A quadcopter's nose has two cheeks made for a 20 mm wide camera. This part fits a smaller camera between them and lets it tilt.

Datum: centre of the lens guard ring's front face, distances back along the optical axis.
- Camera body: 13.4 wide, 12.4 high, from 6 to 16.5 mm back; lens barrel 11.8 mm in diameter in front of it.
- Guard ring: 14.2 mm outside, 4.4 mm long, bonded to this part. A finger may push it back with 20 N.
- M2 screws from both sides: pivot 7.8 mm below the axis and 13.6 back; clamp 7.9 above and 16.4 back.
- Cheek inner faces: 10.06 mm from the middle at the pivot, 10.20 at the clamp. Clamp force is about 100 N a screw.
- The camera must go in and out without screws of its own, its cable leaving at the back.
- Volume: 10,000 a year.

Stiffness under the clamp screws and a springy catch are both wanted, so the cradle is moulded in PA6-GF30. It is a sleeve 16.4 mm wide, open at the back, where the camera slides in.

Four bosses, 6 mm in diameter, reach out to 0.03 mm short of the cheeks, so the screws close the joint without bending it. Each holds a brass M2 insert, 3 mm long.

A hook in each side wall keeps the camera in. It is 4 mm wide and 1 mm thick, freed by 0.8 mm slits, and its barb overlaps the camera by 0.4 mm. From root to barb it is 6.7 mm long, so the strain on entry is 1.5 x 1.0 x 0.4 / 6.7² = 1.3%, which short fitting allows.

In front, four claws surround the guard ring. Behind it they keep a shoulder 1.6 mm thick, which passes a finger's push to the sleeve and not to the camera.

The part in build123d (millimetres):

```python
"""Camera cradle. Brings the small camera to the 20 mm mount; the camera is pushed in from behind, past two hooks.

The origin is the centre of the guard ring's front face, with z forward along the optical axis and y up, so distances back are negative z.
LENS_Y and _Z, PIVOT_Y and _Z, CLAMP_Y and _Z and LUG_LOW are places on the craft, y aft and z up; LENS_PLANE brings the screws from there to the part."""

import math
from build123d import *

SIDES = (1, -1)
DRAFT = 0.6
INSERT_D, INSERT_L = 3.0, 3.0               # knurled brass heat-set insert
LUG_LOW = 21.0
CHEEK_IN = 10.0
PIVOT_Y = -48.3
PIVOT_Z = 26.3
CAMERA_SCREWS = 16.0
TILT = 30
CLAMP_Y, CLAMP_Z = PIVOT_Y + CAMERA_SCREWS * math.sin(math.radians(TILT)), PIVOT_Z + CAMERA_SCREWS * math.cos(math.radians(TILT))
HOOD_GAP = 0.03
LENS_Y, LENS_Z, LENS_TILT = -58.4, 38.3, 20
LENS_RING_L = 4.4
BARREL_D = 11.8
LENS_RING_D = 14.2
CAMERA_W = 13.4
CAMERA_H = 12.4
CAMERA_FRONT = 6.0
CAMERA_BACK = 16.5
CRADLE_W, CRADLE_TOP, CRADLE_LOW, CRADLE_FRONT, CRADLE_BACK = 16.4, 9.4, -8.3, 3.0, 19.5
CRADLE_BOSS_X = 5.2                         # inner end of the bosses
HOOK_W, HOOK_T, HOOK_ROOT, HOOK_SLIT, HOOK_BARB, HOOK_PLAY = 4.0, 1.0, 10.0, 0.8, 0.4, 0.2


def outline(points, plane=Plane.XY):
    """A closed outline through (u, v) or (u, v, corner radius)."""
    corners = [tuple(p[:2]) for p in points]
    if sum(a[0] * b[1] - a[1] * b[0] for a, b in zip(corners, corners[1:] + corners[:1])) < 0:
        corners.reverse()
    with BuildSketch() as sketch:
        Polygon(*corners, align=None)
        for u, v, radius in (p for p in points if len(p) > 2):
            fillet(sketch.vertices().sort_by_distance((u, v, 0))[0], radius)
    return plane * sketch.sketch.face()


def both(half):
    """Half an outline and its mirror image."""
    return [*half, *((-p[0], *p[1:]) for p in reversed(half))]


def level(z):
    return Plane.XY.offset(z)


def side(x):
    return Plane.YZ.offset(x)


def front(y):
    return Plane.XZ.offset(-y)


def lean(z):
    """What the draft takes off a cheek's inner face at height z on the craft."""
    return (z - LUG_LOW) * math.tan(math.radians(DRAFT))


DOWN = (Align.CENTER, Align.CENTER, Align.MAX)
LENS_PLANE = Plane((0, LENS_Y, LENS_Z), (1, 0, 0), (0, -math.cos(math.radians(LENS_TILT)), math.sin(math.radians(LENS_TILT))))
CRADLE_SCREWS = [LENS_PLANE.to_local_coords(Vector(0, y, z)) for y, z in ((PIVOT_Y, PIVOT_Z), (CLAMP_Y, CLAMP_Z))]


def boss_face(z):
    """Where a boss of the cradle meets the cheek."""
    return CHEEK_IN + lean(z) - HOOD_GAP


def cradle_room():
    with BuildPart() as room:
        with BuildSketch(level(-CAMERA_FRONT)):
            RectangleRounded(CAMERA_W - 0.08, CAMERA_H - 0.08, 1.5)
        extrude(amount=CAMERA_FRONT - CRADLE_BACK - 1, taper=-DRAFT)
    return room.part


def hook_way():
    """The room inside the two hooks, open to the front."""
    with BuildPart() as way:
        with BuildSketch(level(-CAMERA_BACK - HOOK_PLAY)):
            Rectangle(CRADLE_W - 2 * HOOK_T, HOOK_W + 0.2)
        extrude(amount=CAMERA_BACK, taper=-DRAFT)
    return way.part


half = CRADLE_W / 2
catch, tip = -CAMERA_BACK - HOOK_PLAY, CAMERA_W / 2 - HOOK_BARB
with BuildPart() as cradle:
    extrude(outline(both([(half - 2.2, CRADLE_LOW, 1), (half, CRADLE_LOW + 2.4, 1), (half, CRADLE_TOP - 2.4, 1), (half - 2.2, CRADLE_TOP, 1)]), level(-CRADLE_FRONT)), CRADLE_FRONT - CRADLE_BACK, taper=-DRAFT)
    # four claws round the lens
    extrude(outline([(4.6, 0), (4, -CAMERA_FRONT - 1.5, 1.5), (-4, -CAMERA_FRONT - 1.5, 1.5), (-4.6, 0)], side(0)), 12, both=True, mode=Mode.SUBTRACT)
    extrude(outline(both([(2.4, 0), (1.8, -CRADLE_FRONT - 1.2, 0.5)]), front(0)), 12, both=True, mode=Mode.SUBTRACT)
    # bosses for the inserts
    for screw, z in zip(CRADLE_SCREWS, (PIVOT_Z, CLAMP_Z)):
        for s in SIDES:
            with Locations(Location(screw + (s * boss_face(z), 0, 0), (0, s * 90, 0))):
                Cone(INSERT_D + 0.06, INSERT_D, boss_face(z) - CRADLE_BOSS_X, align=DOWN)
                Cylinder(INSERT_D / 2, INSERT_L + 0.5, align=DOWN, mode=Mode.SUBTRACT)
    add(cradle_room(), mode=Mode.SUBTRACT)
    # a hook in each side wall
    with Locations((0, 0, catch)):
        Box(CAMERA_W + 1, HOOK_W, CRADLE_BACK + catch, align=DOWN)
    extrude(outline(both([(tip, catch), (tip, catch - 0.4), (tip + 0.8, -CRADLE_BACK)]), front(0)), HOOK_W / 2, both=True, mode=Mode.SUBTRACT)
    add(hook_way(), mode=Mode.SUBTRACT)
    with Locations(*((0, s * (HOOK_W + HOOK_SLIT) / 2, -HOOK_ROOT) for s in SIDES)):
        Box(CRADLE_W + 2, HOOK_SLIT, CRADLE_BACK, align=DOWN, mode=Mode.SUBTRACT)
    Cone(LENS_RING_D / 2 + 0.05, LENS_RING_D / 2 + 0.2, LENS_RING_L, align=DOWN, mode=Mode.SUBTRACT)
    Cylinder(BARREL_D / 2 + 0.1, CAMERA_FRONT, align=DOWN, mode=Mode.SUBTRACT)

result = cradle.part
```
